Two flat aluminium rings, each 2 mm thick, clamp the arms of a six-rotor drone from above and below, with their inner faces 36 mm apart. Between each pair of arms a web has to tie the rings together so that they work as one deep beam. Each ring offers two 3.4 mm holes for M3 x 8 screws, 30 mm to either side of the web's centre line, and the holes of both rings lie in line. The neighbouring arms leave 70 mm of width. With one rotor at full thrust and the legs held, a web passes up to 270 N of shear from ring to ring. We need 180 a year.

The web has to fill 36 mm exactly and carry shear, so I draw it as a small truss: two upright posts at the screws and a diagonal cross between them. If one diagonal takes all the shear, it sees 270 N / sin 28° = 575 N. At 4 x 6 mm that is 24 MPa, so the thread sets the thickness and not the load.

An M3 thread runs into each end of each post. In 6 mm plate it leaves 1.5 mm of metal on either side, and the 8 mm post width leaves 2.5 mm. The thread is 8 mm deep and the screw reaches 6 mm into it.

The outline is flat, so I cut it by laser from 6061 and tap the four ends in a jig. It is 68 mm wide, which clears the arms by about 1 mm on each side.

CAD program (build123d, mm):

```python
"""Hub web, drawn lying flat: x runs from arm to arm, y from the lower ring to the upper one, and z through the thickness."""

import math
from build123d import *

PITCH = {2.5: 0.45, 3: 0.5, 4: 0.7, 5: 0.8, 6.35: 0.706, 7: 0.75}
WEB_T = 6
WEB_SCREW = 30
WEB_THREAD = 8
WEB_POST = 8
WEB_BRACE = 4
INNER_FLATS = 36
CUT = Mode.SUBTRACT


def rod(d, start, end, mode=Mode.ADD):
    """A round boss, or with CUT a hole, between two points."""
    way = Vector(end) - Vector(start)
    add(Solid.make_cylinder(d / 2, way.length, Plane(start, z_dir=way)), mode=mode)


WEB_HOLES = [(x, side) for side in (-1, 1) for x in (-WEB_SCREW, WEB_SCREW)]


def tapped_hole(d, mouth, way, depth):
    """A blind thread, with the tap drill's hole running on 3 past it."""
    rod(d, mouth, Vector(mouth) + Vector(way) * depth, CUT)
    rod(d - PITCH[d], mouth, Vector(mouth) + Vector(way) * (depth + 3), CUT)


span, half = 2 * WEB_SCREW, INNER_FLATS / 2
with BuildPart() as web:
    with BuildSketch():
        with GridLocations(span, 0, 2, 1):
            Rectangle(WEB_POST, INNER_FLATS)
        for side in (-1, 1):
            Rectangle(span + WEB_BRACE, WEB_BRACE, rotation=side * math.degrees(math.atan2(INNER_FLATS - WEB_BRACE, span)))
    extrude(amount=WEB_T)
    for x, side in WEB_HOLES:
        tapped_hole(3, (x, side * half, WEB_T / 2), (0, -side, 0), WEB_THREAD)

result = web.part
```
